- Shades and protects a scanning mirror on top of a laser rangefinder, on a camera head that pans and tilts at 30°/s.
- Datum: the rangefinder's top face and the mirror's upright axis. The beam leaves forwards.
- The mirror's centre is 118 mm up. In motion, mirror and gimbal stay within 70 mm to each side and 160 mm of height. A fixed motor reaches 59 mm behind the axis.
- Beam: up to 15° sideways and 30° up or down.
- It mounts on a bracket with two upright flanges, outer faces 173.8 mm apart. Each has two M3 threads 50 mm up, 12 mm ahead of the axis and 42 mm behind it.
- The bracket's floor lies on the datum face, from 37 mm ahead of the axis to 55 mm behind.
- Two camera controls stand 160 mm behind the axis, from 67 mm out to each side, and reach 88 mm up.
- It must come off without disturbing the mirror. Sun and dust; one a year.

One light shell that is open in front and mostly open below can be lowered over mirror and bracket, and lifted off again; its floor then passes 2 mm behind the motor. It can't slide on from behind: to clear the motor it would have to start 109 mm back, and the camera controls leave 80 mm. For a single piece with rounded corners a mould makes no sense, so it is printed in PA12 powder and left white.

The outside is 180 mm wide, 130 mm deep and 218 mm high. With 3 mm walls the inside is 174 mm wide, which leaves 0.1 mm at each bracket flange and 17 mm beside the moving gimbal. A print this wide can come out 0.5 mm off; the thin walls spring that far, and the screws draw them to the flanges. The whole front is open, so the beam meets no edge at any angle. The walls weigh roughly 0.35 kg, which matters at the top of a tilting head.

The rear edges are rounded to 18 mm and the side edges to 7 mm. The floor is cut away up to 6 mm behind the bracket. Two 3.6 mm holes a side take the M3 screws. A shallow ring, 96 mm across, marks each side.

CAD program (build123d, mm):

```python
"""Mirror hood. Open toward -y and, round its bracket, below; z = 0 lies on the rangefinder's top, and the mirror's upright axis stands at x = 0, y = -180."""

from build123d import *

def grid(across, along):
    return [(a, b) for a in across for b in along]


def both(size):
    return -size, size


HOOD_W = 180
HOOD_Y = (-230, -100)
HOOD_H = 218
HOOD_R = 18
HOOD_WALL = 3
HOOD_SCREWS, HOOD_SEAM_AT, HOOD_SEAM_D = grid((-192, -138), [50]), (-165, 110), 96
SIDES = {"+x": (1, 0, 0), "-x": (-1, 0, 0), "+y": (0, 1, 0), "-y": (0, -1, 0), "+z": (0, 0, 1), "-z": (0, 0, -1)}
UP, DOWN = (Align.CENTER, Align.CENTER, Align.MIN), (Align.CENTER, Align.CENTER, Align.MAX)


def on(side, level, spot=(0, 0)):
    """A place on the face that looks to that side; spot holds the other two coordinates in the order x, y, z."""
    at = list(spot)
    at.insert("xyz".index(side[1]), level)
    return Plane(at, x_dir=(0, 1, 0) if side[1] == "x" else (1, 0, 0), z_dir=SIDES[side]).location


def block(x, y, z, mode=Mode.ADD):
    """A box between two values of x, of y and of z."""
    with Locations((sum(x) / 2, sum(y) / 2, sum(z) / 2)):
        Box(*(abs(b - a) for a, b in (x, y, z)), mode=mode)


def boss(side, level, spots, d, height, mode=Mode.ADD):
    """Round bosses on a face; a negative height goes into it."""
    with Locations(*(on(side, level, s) for s in spots)):
        Cylinder(d / 2, abs(height), align=UP if height > 0 else DOWN, mode=mode)


def recess(side, level, spots, d, depth):
    boss(side, level, spots, d, -depth, Mode.SUBTRACT)


front, back = HOOD_Y
with BuildPart() as hood:
    for wall, mode in ((0, Mode.ADD), (HOOD_WALL, Mode.SUBTRACT)):
        with BuildPart(mode=mode) as skin:
            block(both(HOOD_W / 2 - wall), (front, back - wall), (wall, HOOD_H - wall))
            fillet(skin.edges().filter_by(Axis.X).group_by(Axis.Y)[-1], HOOD_R - wall)
            fillet([e for f in skin.faces().filter_by(Axis.X) for e in f.edges() if e.center().Y > front + 1], 7 - wall)
    block(both(HOOD_W / 2 - HOOD_WALL), (front, back - HOOD_R - 1), (0, 10), Mode.SUBTRACT)
    for side, level in zip(("-x", "+x"), both(HOOD_W / 2)):
        recess(side, level, HOOD_SCREWS, 3.6, HOOD_WALL)
        with BuildSketch(Plane(on(side, level, HOOD_SEAM_AT))):  # a shallow ring, cut into the wall as a mark
            Circle(HOOD_SEAM_D / 2)
            Circle(HOOD_SEAM_D / 2 - 1, mode=Mode.SUBTRACT)
        extrude(amount=-0.8, mode=Mode.SUBTRACT)

result = hood.part
```
